Users must be able to pull out a bath's dust filter from the front without moving the bath or opening a door. Design the carrier for the foam pad, which is 6 mm thick and 130.6 mm wide and will be glued to its front.

Measure forward from the condenser fins' front face and up from the bench. The fins reach from 20.4 to 223.6 mm up, and the pad covers 19 to 215.5 mm. The housing round them is 130.6 mm wide inside, with its ceiling at 229.3 mm. A lip hangs from the ceiling to 224.5 mm, its rear face 9.8 mm forward.

Below the fins a steel ramp falls forward at 45°, from 12.3 mm up at the fins' face to 4.8 mm up. The cabinet's front wall is 15.6 to 16.8 mm forward and ends 10.8 mm above the bench. The filter leaves through that gap and goes back the same way. Air must pass freely. Yearly quantity: 2,000.

A stiff frame can't turn from upright to flat in 16 mm, so this one is a springy film: 0.5 mm PET, laser-cut and bent hot. With the pad it is 6.5 mm thick and passes the 10.8 mm gap.

Its lower bend has an 11 mm radius and rests on the ramp. Film drawn round that radius is strained by 0.25 / 11 = 2.3%; 1 mm sheet would see twice as much. The pull is still to be tested.

Below the pad the film keeps its full 129 mm width down to 8 mm above the bench, just past the line where it rests on the ramp, 9 mm up. Were it to narrow right below the pad, a strip 19 - 12.3 = 6.7 mm high at the fins' face would stay open between pad and ramp, and let dusty air in under the fins. Only then does it narrow to a 30 mm tab, which ends 10 mm in front of the wall, where fingers find it.

Three windows of 115 × 56 mm leave about three quarters of the area open. Rims and ribs of 7 mm hold the pad.

The top leans forward at 45°. This nose leads the filter back up the ramp, then sits behind the housing's lip, which keeps it upright. It also closes the strip above the pad. The film is 129 mm wide, 0.8 mm clear at each side.

The model, in CadQuery:

```python
"""Filter frame. A springy film behind the pad. Pulled by its tab, it bends out under the front wall and along the bench; its nose leads it back up the ramp.
Forward is -Y, and y = 0 is the middle of the upright film, 0.25 mm in front of the fins' face; z is measured up from the bench."""

import math
import cadquery as cq

T = 1.21
DECK_L = 400
CAB_Y = DECK_L / 2 - T - 2
FIN_DEEP = 44
CONDENSER_Y = -158
FILTER_W = 129
FILTER_ZS = (19, 215.5)
FRAME_T = 0.5
FRAME_R = 11
FRAME_RIM = 7
FILTER_Y = CONDENSER_Y - (FIN_DEEP + FRAME_T) / 2
PULL_W, PULL_Z, PULL_OUT = 30, 6, 10  # the filter's clear tab, under the front wall
TAB_TOP = 8  # the film is full width down to here, just past its line of rest on the ramp, 9 up
FRAME_NOSE = 8.7

low, high = FILTER_ZS
nose = high + FRAME_R * math.tan(math.radians(22.5))
pane = (high - low - FRAME_RIM) / 3

tab_y = -CAB_Y - PULL_OUT - FILTER_Y
bend_z = PULL_Z + FRAME_R
outer, inner = FRAME_R + FRAME_T / 2, FRAME_R - FRAME_T / 2
c45 = math.cos(math.radians(45))
tip = FRAME_T / 2 * c45

# the bent sheet, drawn from the side
frame = (
    cq.Workplane("YZ", origin=(-FILTER_W / 2, 0, 0))
    .moveTo(tab_y, bend_z - outer)
    .lineTo(-FRAME_R, bend_z - outer)
    .tangentArcPoint((-FRAME_R + outer, bend_z), relative=False)
    .lineTo(-FRAME_R + outer, high)
    .tangentArcPoint((-FRAME_R + outer * c45, high + outer * c45), relative=False)
    .lineTo(-FRAME_NOSE + tip, nose + FRAME_NOSE + tip)
    .lineTo(-FRAME_NOSE - tip, nose + FRAME_NOSE - tip)
    .lineTo(-FRAME_R + inner * c45, high + inner * c45)
    .tangentArcPoint((-FRAME_R + inner, high), relative=False)
    .lineTo(-FRAME_R + inner, bend_z)
    .tangentArcPoint((-FRAME_R, bend_z - inner), relative=False)
    .lineTo(tab_y, bend_z - inner)
    .close()
    .extrude(FILTER_W)
)

# only the tab is left below the line of rest; above it, the film closes the strip between pad and ramp
beside_tab = (
    cq.Workplane("XY")
    .pushPoints([(-FILTER_W / 2, 0), (FILTER_W / 2, 0)])
    .box(FILTER_W - PULL_W, 100, TAB_TOP, centered=(True, True, False))
)

# three windows
windows = (
    cq.Workplane("XZ", origin=(0, 0, (low + high) / 2))
    .rarray(1, pane, 1, 3)
    .box(FILTER_W - 2 * FRAME_RIM, pane - FRAME_RIM, 2 * FRAME_T)
    .edges("|Y")
    .fillet(5)
)

result = frame.cut(beside_tab).cut(windows)
```
